- Removable lid over the rear of a robot's hull, which also carries the radio gear.
- Datum: the robot's middle, x forward, y to the left.
- It lies on a flat frame that ends at x −194 and y ±109, with M3 threads at (−5, ±23) and (−155, ±56).
- Windows in the frame: x −148 to −22, y ±92; and x −187 to −162, y ±101.
- The front cover's edge runs at x −10.8, with a notch to x 11.2 that narrows from y ±58.6 to ±46.6.
- Hangs below: two radios, each 20 × 36 × 16 mm, with M3 threads on 13 × 23 mm.
- Stands above: two rod antennas on 6.35 mm necks, each close to its radio and well apart; a handle with M4 feet 56 mm apart, which only lifts this cover off; the robot itself is carried under nose and tail.
- Dry yard use, often opened. 200 a year.

Everything here is flat, so the cover is one laser-cut sheet of 2 mm 5052, powder coated, with no folds.

The front screws lie at x −5, ahead of the straight seam at x −12. A tab 22 mm long therefore reaches into the front cover's notch and carries them. The gap between the covers is 1.1 to 1.2 mm along the straight parts, enough for two coated edges.

The radios need to hang through the frame. Only the rear window is close to the tail, and at 25 mm it takes their 20 mm width, so both sit at x −174, at y −64 and 33. Each antenna has a 6.7 mm hole just beyond its own radio, at y −96 and 58. That keeps the leads short and the antennas 154 mm apart. Powder of 0.06 to 0.1 mm a side would shrink 6.5 mm holes to between 6.3 and 6.38 mm, and the 6.35 mm necks could bind. At 6.7 mm the coated holes keep 6.5 to 6.58 mm, so the necks pass and nothing has to be plugged.

The handle's 4.5 mm holes lie at x −30, over the middle window, so its screws can be put in from below.

The part in OpenSCAD (millimetres):

```openscad
// Rear cover.

$fn = 96;

SHEET = 2;
CLEAR_3 = 3.4;
CLEAR_4 = 4.5;
DECK_REAR = -194;
DECK_Y = 109;
SEAM_X = -12;
TAB_X = 10;
TAB_Y = 46;
REAR_COVER_SCREWS = [for (p = [[-5, 23], [-155, 56]], s = [-1, 1]) [p.x, s * p.y]];
HANDLE_X = -30;
HANDLE_SPAN = 56;
ANTENNA_X = -182;
ANTENNA_Y = [-96, 58];
RADIO_X = -174;
RADIO_Y = [-64, 33];
RADIO_HOLES = [13, 23];

// The line between the covers, with the rear cover's tab, from right to left.
// A corner's third number is its radius.
SEAM = [
    [SEAM_X, -DECK_Y, 1],
    [SEAM_X, -TAB_Y - 12, 12],
    [TAB_X, -TAB_Y, 12],
    [TAB_X, TAB_Y, 12],
    [SEAM_X, TAB_Y + 12, 12],
    [SEAM_X, DECK_Y, 1]
];

function grid_of(pattern, at = [0, 0]) =
    [for (s = [-1, 1], t = [-1, 1]) at + [s * pattern.x, t * pattern.y] / 2];

function xy(p) = [p.x, p.y];
function unit(v) = v / norm(v);

// The arc that rounds corner c, between its neighbours p and n.
function arc(p, c, n) =
    let (
        r = c[2],
        a = unit(xy(p) - xy(c)),
        b = unit(xy(n) - xy(c)),
        half = acos(a * b) / 2,
        centre = xy(c) + unit(a + b) * r / sin(half),
        from = xy(c) + a * r / tan(half) - centre,
        start = atan2(from.y, from.x),
        turn = -sign(cross(a, b)) * (180 - 2 * half),
        steps = ceil($fn * abs(turn) / 360)
    )
    [for (i = [0:steps]) centre + r * [cos(start + turn * i / steps), sin(start + turn * i / steps)]];

// A polygon with rounded corners.
module outline(corners) {
    k = len(corners);
    polygon([
        for (i = [0:k - 1])
            each arc(corners[(i + k - 1) % k], corners[i], corners[(i + 1) % k])
    ]);
}

// Round holes.
module holes(d, spots) {
    for (p = spots)
        translate(p) circle(d = d);
}

linear_extrude(SHEET)
    difference() {
        outline(concat([[DECK_REAR, DECK_Y, 2], [DECK_REAR, -DECK_Y, 2]], SEAM));
        holes(CLEAR_3, REAR_COVER_SCREWS);
        for (y = RADIO_Y)
            holes(CLEAR_3, grid_of(RADIO_HOLES, [RADIO_X, y]));
        holes(CLEAR_4, [for (side = [-1, 1]) [HANDLE_X, side * HANDLE_SPAN / 2]]);
        holes(6.7, [for (y = ANTENNA_Y) [ANTENNA_X, y]]);  // SMA bulkhead socket, with room for the powder coat
    }
```
